A prosthetist presses this button to teach a prosthetic knee the wearer's walking paces. It fills a 6.5 mm hole in a plastic cover 1.5 mm thick and works a small switch whose top is 5.4 mm below the cover's outer face. It must keep out splashes and dust, stay soft from -15 to 50 °C, return by itself and never hold the switch down. Trousers rub over it, so it should stand out by 2 mm at most. It is fitted by hand from outside; the yearly need is 1,000.

Silicone stays flexible over the whole temperature range, so seal, spring and button can be one moulding. The body is 6.7 mm across in the 6.5 mm hole, and that slight squeeze seals it. A flange of 8.5 mm lies on the outside, and a 7.5 mm barb snaps in behind the wall, with a slope below it so that a thumb can push it through. The skirt is about 0.87 mm thick in the hole and folds inward as it goes in.

A membrane about 0.65 mm thick carries the stem in the middle. The stem is 2.4 mm in diameter at its tip and 2.6 mm at the membrane, and reaches down to 5.2 mm below the cover's face, which leaves 0.2 mm over the switch, so that a short press is felt at once. Tolerances of about 0.15 mm on the stem and 0.1 mm each on the cover's wall, its spacers and the switch add up to 0.45 mm, so in some knees the stem may meet the switch 0.25 mm early. In silicone of 50 Shore A, stem and membrane together give way at about 1.2 N/mm, so it then leans on the switch with 0.3 N; a switch of this kind takes 1 N or more, and is not held down. The top stands out by only 1.5 mm, so clothing slides over it.

The part in FreeCAD (millimetres):

```python
"""Teach button. Snaps into the cover, whose outside is z = 0. Its stem hangs from a membrane, just over the switch."""

import FreeCAD as App
import Part
from FreeCAD import Vector

BOX_WALL = 1.5
POST_H = 6
SWITCH_H = 2.1
BOOT_HOLE = 6.5


def solid(profile):
    """The half section of a round piece with no bore."""
    points = [(0, profile[0][1]), *profile, (0, profile[-1][1])]
    points.append(points[0])
    return Part.Face(Part.makePolygon([Vector(r, 0, z) for r, z in points]))


BOOT_R, BOOT_TIP = BOOT_HOLE / 2 + 0.1, SWITCH_H + 0.2 - POST_H - BOX_WALL
BOOT_OUT = [(BOOT_R - 0.1, -BOX_WALL - 1.2), (BOOT_R + 0.4, -BOX_WALL - 0.4), (BOOT_R + 0.4, -BOX_WALL), (BOOT_R, -BOX_WALL), (BOOT_R, 0), (BOOT_R + 0.9, 0),
            (BOOT_R + 0.8, 0.6), (1.5, 1), (1.2, 1.5)]
BOOT_IN = [(1.2, BOOT_TIP), (1.3, 0.4), (BOOT_R - 0.9, 0.2), (BOOT_R - 0.8, -BOX_WALL - 1.2)]

boot = solid(BOOT_IN + BOOT_OUT).revolve(Vector(0, 0, 0), Vector(0, 0, 1), 360)

result = boot
Part.show(result)
```
